Squeezing this part against the grip of an air grinder opens its throttle. Datum: the pivot pin's axis; "up" runs along the grip, "out" away from it.

The 3 mm spring pin is fixed in a lug 15.6 mm wide and is 20 mm long; its free ends may spread to 3.5 mm. Behind the lug's sides there is a wall 4 mm inward of the pin. The valve stem meets your part 21 mm up. Its tip stands 12.35 mm out when shut and must be pushed to 5.85 mm. The stem resists with up to 42 N plus seal friction.

The grip's surface lies 5.5 mm out and is the inner stop. Below the pin the housing has a bevel at 22.5 degrees, 6 mm from the pin's axis, for the outer stop. Some idle swing is wanted before the stem moves.

The hand should need no more than 25 N at the end. Gloves, grit, damp. Yearly need: 20,000.

I blank and bend the lever from 2 mm S355 steel and zinc-plate it against damp.

The blade reaches 72 mm above the pin, so the stem's 42 N takes 42 × 21 / 72 = 12 N at the end, which leaves room for friction. At the full 25 N the blade bends most at the stem: 25 × 51 = 1,275 N·mm on a section 19.5 mm wide, about 98 MPa, well below yield.

Two ears straddle the lug with 0.2 mm a side. Their 3.6 mm holes turn freely on the pin's spread ends, and their rounded inner edges reach at most 3.7 mm inward of the pin, clear of the wall.

The blade's inner face is 6 mm from the pin. It therefore lies almost flat on the grip when squeezed, and its heel, 6 mm below the pin, lands on the bevel when released. The blade is notched beside the bends, so that they do not tear, and tapers from 20 to 15 mm with rounded corners for the hand.

CAD program (CadQuery, mm):

```python
"""Lever."""

import math

import cadquery as cq

EAR_HOLE_D = 3.6
LEVER_OFF = 6
LEVER_T = 2
LEVER_W = 20
LEVER_L = 72
LEVER_BEND = 1.6
EAR_ROOT = LEVER_W / 2 - LEVER_T - LEVER_BEND
EAR = [(LEVER_BEND - LEVER_OFF, -6), (0, -6, 4), (3.9, -0.8, 3), (2.5, 5, 3), (LEVER_BEND - LEVER_OFF, 8.5)]
BLADE = [(EAR_ROOT, EAR[0][1]), (EAR_ROOT, 10.5, 2), (LEVER_W / 2, 15, 6), (7.5, LEVER_L, 7)]  # notched beside the ears' bends


def outline(points):
    """A face through (u, v) corners; a third number rounds that corner."""
    sketch = cq.Sketch().polygon([p[:2] for p in points + points[:1]])
    for u, v, radius in (p for p in points if len(p) == 3):
        sketch = sketch.vertices(cq.NearestToPointSelector((u, v, 0))).fillet(radius).reset()
    return sketch


ear = (
    cq.Workplane("XZ", origin=(0, -(LEVER_W / 2 - LEVER_T), 0))
    .placeSketch(outline(EAR).circle(EAR_HOLE_D / 2, mode="s"))
    .extrude(LEVER_T)
)

outer = LEVER_BEND + LEVER_T
diagonal = math.sqrt(0.5)
bend = (
    cq.Workplane("XY", origin=(EAR[0][0], -EAR_ROOT, EAR[0][1]))
    .moveTo(-outer, 0)
    .threePointArc((-outer * diagonal, -outer * diagonal), (0, -outer))
    .lineTo(0, -LEVER_BEND)
    .threePointArc((-LEVER_BEND * diagonal, -LEVER_BEND * diagonal), (-LEVER_BEND, 0))
    .close()
    .extrude(EAR[-1][1] - EAR[0][1])
)

blade = (
    cq.Workplane("YZ", origin=(-LEVER_OFF, 0, 0))
    .placeSketch(outline(BLADE + [(-y, *rest) for y, *rest in BLADE[::-1]]))
    .extrude(-LEVER_T)
)

result = ear.union(bend).mirror("XZ", union=True).union(blade)
```
